On a gantry robot's bridge, each girder end bolts to an upright hanger that carries a wheel. This part is the hanger's half of the joint. The girder's end plate is 460 mm wide, 440 high and 20 thick. From its centre, it has 22 mm holes at x ±195, y ±60 and ±160, and 16 mm dowel holes at x ±195, y 0. The hanger is a box 300 mm wide, centred behind this part over its full height. Beside it, from the centre line down to 200 mm below, a beam runs 15 mm behind this part. The joint carries 14 kN down, 3.9 kN m of bending in the girder's upright plane and up to 3 kN m of twist about the girder's length. It must come apart for transport and go back square. Four go into each of 12 machines a year.

The beam behind decides the fastening: 15 mm is too little for an M20 nut. So the eight holes are tapped M20 in the plate itself, and the bolts go in from the girder's side.

The plate is laser-cut S355, 460 × 440 × 20 mm, like the face it meets. Its 20 mm gives a thread as long as the bolt is thick. If the joint tips about its top edge, the lowest bolts take about 3 kN each. They stand 45 mm outside the hanger, so a 90 mm strip of plate sees 3,000 × 45 / (90 × 20² / 6) = 23 MPa.

Two 16 mm dowel holes on the centre line bring the girder back to the same place. The dowels can carry load and twist together: 7.0 + 3.0 / 0.39 = 14.7 kN each, or 14,700 / 201 = 73 MPa. Threads and dowel holes are made after welding, so heat can't pull them out of line.

CAD program (FreeCAD, mm):

```python
"""Hanger flange."""

import FreeCAD as App
import Part
from FreeCAD import Vector


def grid(across, along, x=0, y=0):
    """The four corners of a rectangular hole pattern."""
    return [(x + i * across / 2, y + j * along / 2) for i in (-1, 1) for j in (-1, 1)]


GIRDER_END = (460, 440, 20)
GIRDER_BOLTS = grid(390, 120) + grid(390, 320)  # M20
GIRDER_DOWELS, DOWEL = [(-195, 0), (195, 0)], (16, 40)  # ISO 2338


def plate(width, height, thickness, corner=5):
    """A plate with rounded corners."""
    box = Part.makeBox(width, height, thickness, Vector(-width / 2, -height / 2, 0))
    upright = [e for e in box.Edges if abs(e.CenterOfMass.z - thickness / 2) < 1e-6]
    return box.makeFillet(corner, upright)


def drill(shape, top, spots, d, depth):
    """Holes down from a face; threads are drawn at their major diameter."""
    holes = [Part.makeCylinder(d / 2, depth, Vector(x, y, top - depth)) for x, y in spots]
    return shape.cut(holes)


hole = 20

part = plate(*GIRDER_END, 15)
part = drill(part, GIRDER_END[2], GIRDER_BOLTS, hole, GIRDER_END[2])
part = drill(part, GIRDER_END[2], GIRDER_DOWELS, DOWEL[0], GIRDER_END[2])

result = part
Part.show(result)
```
